A film lamp's beam is trimmed from left and right by two hinged flaps. Each swings on a 4 mm pin that lies 90 mm from the beam axis. The middle 36 mm of the pin is taken by a fixed tab, 26 mm wide, and a spring that squeezes the flap against it with 150 N; we expect about 150 N mm of drag from that. The flap has to stay at any angle under its own weight and, when shut, come to rest on the tab. The neighbouring flaps' hinge lines cross 90 mm to each side of the pin's middle, so keep within 80 mm near the hinge. Shut, the two flaps must overlap across the middle of a 162 mm opening; wider flaps above and below close the rest. The lamp's heat reaches them. At two per lamp, 6,000 are wanted each year.

Weight at a distance is what the hinge has to hold, so the flap is 1 mm aluminium sheet and tapers outward. It reaches 137 mm from the pin, well past the middle of the opening. It is 152 mm wide at its broadest and 90 mm at the tip. That makes about 50 g centred some 60 mm out, or 30 N mm against the expected 150.

Two rolled knuckles, each 52 mm long with a 4.2 mm bore, leave the 36 mm gap for tab and spring. They spread the hinge over 140 mm and so keep the thin sheet steady. Between them the edge stands 3.7 mm from the pin's axis, where it meets the tab when the flap is shut.

The outline is laser cut, with two 20 by 2.5 mm slots near the hinge, and the knuckles are then curled from the same sheet. It is painted matt dark, so that it reflects little light.

The part in CadQuery (millimetres):

```python
"""Side door."""

import math

import cadquery as cq

EYE_R = 2.1
EYE_ARC = 270
KNUCKLE_FROM = 18
KNUCKLE_TO = 70
LEAF_T = 1
LEAF_STOP, LEAF_FLARE = 3.7, 6  # the edge between the knuckles stops a shut leaf on its tab
SIDE_LEAF = [(48, 76), (137, 45)]  # from the pin, half width
SIDE_SLOTS = (9, 50, 20, 2.5)  # from the pin, from the middle, length, width


def fold(r, t, ys, start, arc):
    """A bend in sheet about the y axis; angles run from +x toward +z."""

    def at(radius, angle):
        a = math.radians(angle)
        return radius * math.cos(a), radius * math.sin(a)

    middle, end = start + arc / 2, start + arc
    return (
        cq.Workplane("XZ", origin=(0, ys[1], 0))
        .moveTo(*at(r, start))
        .lineTo(*at(r + t, start))
        .threePointArc(at(r + t, middle), at(r + t, end))
        .lineTo(*at(r, end))
        .threePointArc(at(r, middle), at(r, start))
        .close()
        .extrude(ys[1] - ys[0])
    )


def mirrored(half):
    return [(x, -y) for x, y in half] + half[::-1]


def leaf_root(edge):
    """A leaf's outline from its knuckles out along the edge's points."""
    return mirrored([(LEAF_STOP, KNUCKLE_FROM), (0, KNUCKLE_FROM), (0, KNUCKLE_TO), (LEAF_FLARE, KNUCKLE_TO), *edge])


def side_leaf():
    x, y, length, width = SIDE_SLOTS
    slots = (
        cq.Workplane("XY", origin=(0, 0, -EYE_R))
        .pushPoints([(x, -y), (x, y)])
        .slot2D(length, width, 90)
        .extrude(-LEAF_T)
    )
    return (
        cq.Workplane("XY", origin=(0, 0, -EYE_R))
        .polyline(leaf_root(SIDE_LEAF))
        .close()
        .extrude(-LEAF_T)
        .edges("|Z and >X")
        .fillet(2)
        .cut(slots)
    )


leaf = side_leaf()
for ys in ((KNUCKLE_FROM, KNUCKLE_TO), (-KNUCKLE_TO, -KNUCKLE_FROM)):
    leaf = leaf.union(fold(EYE_R, LEAF_T, ys, 270 - EYE_ARC, EYE_ARC))

result = leaf
```
